Guide rollers hang behind a 30 mm aluminium carriage plate, and each needs an axle that can be adjusted from the front. From the plate's front face, a recess 70.5 mm across goes 12 mm deep, followed by a 36 mm H7 bore; nothing may stand proud. Four M6 threads lie on a 51 mm circle around the bore, at 45° to the vertical. The roller has a 20 mm bore, is 26 mm wide and starts 42 mm behind the front face; an M10 screw from behind clamps its inner ring through a heavy washer, 28 mm across and 4 mm thick, that bridges the bore. It carries 3.9 kN radially at mid-width and 2.0 kN axially at 31 mm radius. The roller's height must be adjustable by 0.35 mm either way, then locked. We build 600 a year.

An eccentric does the adjusting without extra parts. The roller's journal sits 1.5 mm off the spigot's axis, to the side. Turning the flange 15° lifts or lowers it by 1.5 × sin 15° = 0.39 mm. Four curved slots allow that swing and are stepped so that the M6 heads sink in. Two 5 mm holes take a pin spanner.

The part is turned from C45 bar, first on the spigot's axis, then in offset jaws on the journal's. The head is 70 x 12 mm and sits flush. A 30 mm neck ends in the shoulder that the inner ring is clamped against. The journal stops 0.5 mm short of the roller's far face, so the screw clamps the ring and not the axle.

The journal is weakest at the shoulder, where the M10 thread hollows it: (3,900 × 13 + 2,000 × 31) / 736 mm³ = 153 MPa, which C45 carries without hardening.

CAD program (CadQuery, mm):

```python
"""Roller flange. Its face is z = 0. The roller's journal is off centre toward +x."""

import math

import cadquery as cq

TAP_DRILL = {4: 3.3, 5: 4.2, 6: 5, 8: 6.8, 10: 8.5, 12: 10.2}
CLEAR = {4: 4.8, 5: 5.5, 6: 6.6, 8: 9, 12: 13}
COUNTERBORE = {6: 11, 8: 14}
LEAD_IN = 0.5
RAIL_T = 20
PLATE_T = 30
PLATE_FRONT = -45
ROLLER_W = 26
ROLLER_BORE = 20
ROLLER_FRONT = (RAIL_T - ROLLER_W) / 2
FLANGE_D = 70
FLANGE_T = 12
FLANGE_SPIGOT, FLANGE_NECK, ECCENTRIC = 36, 30, 1.5
FLANGE_PCD, FLANGE_SWING, SINK_6 = 51, 15, 6.5  # the slots set a roller by 0.39 each way
FLANGE_SHOULDER = ROLLER_FRONT - PLATE_FRONT
FLANGE_L = FLANGE_SHOULDER + ROLLER_W - 0.5
SPANNER_D, SPANNER_DEEP = 5, 6  # a pin spanner turns the eccentric
FLANGE_THREAD = 28  # M10
SLIP = 0.06  # H7/f7: a pilot is this much under its bore


def turned(outline):
    """Revolves an outline of (diameter, z) about z."""
    points = [(d / 2, z) for d, z in outline]
    return cq.Workplane("XZ").polyline(points).close().revolve(360, (0, 0), (0, 1))


def polar(r, angle):
    """The point at a radius and an angle in degrees."""
    return r * math.cos(math.radians(angle)), r * math.sin(math.radians(angle))


def arc_slots(width, depth):
    """Four round-ended slots along the pitch circle, down from z = 0."""
    inner, outer = (FLANGE_PCD - width) / 2, (FLANGE_PCD + width) / 2
    slots = cq.Workplane("XY")
    for a in range(45, 360, 90):
        start, end = a - FLANGE_SWING, a + FLANGE_SWING
        slots = (
            slots.moveTo(*polar(outer, start))
            .threePointArc(polar(outer, a), polar(outer, end))
            .tangentArcPoint(polar(inner, end), relative=False)
            .threePointArc(polar(inner, a), polar(inner, start))
            .tangentArcPoint(polar(outer, start), relative=False)
            .close()
        )
    return slots.extrude(-depth)


c, spigot, journal = LEAD_IN, FLANGE_SPIGOT - SLIP, ROLLER_BORE - 0.01
flange = turned([(0, 0), (FLANGE_D - 2 * c, 0), (FLANGE_D, -c), (FLANGE_D, c - FLANGE_T), (FLANGE_D - 2 * c, -FLANGE_T),
                 (spigot, -FLANGE_T), (spigot, c - PLATE_T), (spigot - 2 * c, -PLATE_T), (0, -PLATE_T)])
eccentric = cq.Workplane("XY", origin=(ECCENTRIC, 0, 0))
flange = (
    flange.union(eccentric.circle(FLANGE_NECK / 2).extrude(-FLANGE_SHOULDER))
    .union(eccentric.circle(journal / 2).extrude(-FLANGE_L))
    .faces("<Z").edges().chamfer(c)
)
flange = (
    flange.faces("<Z").workplane(origin=(ECCENTRIC, 0, -FLANGE_L))
    .cboreHole(TAP_DRILL[10], 10, FLANGE_THREAD)
)
for width, depth in ((CLEAR[6], FLANGE_T), (COUNTERBORE[6], SINK_6)):
    flange = flange.cut(arc_slots(width, depth))
flange = (
    flange.faces(">Z").workplane(origin=(0, 0, 0))
    .pushPoints([(FLANGE_PCD / 2, 0), (-FLANGE_PCD / 2, 0)])
    .hole(SPANNER_D, SPANNER_DEEP)
)

result = flange
```
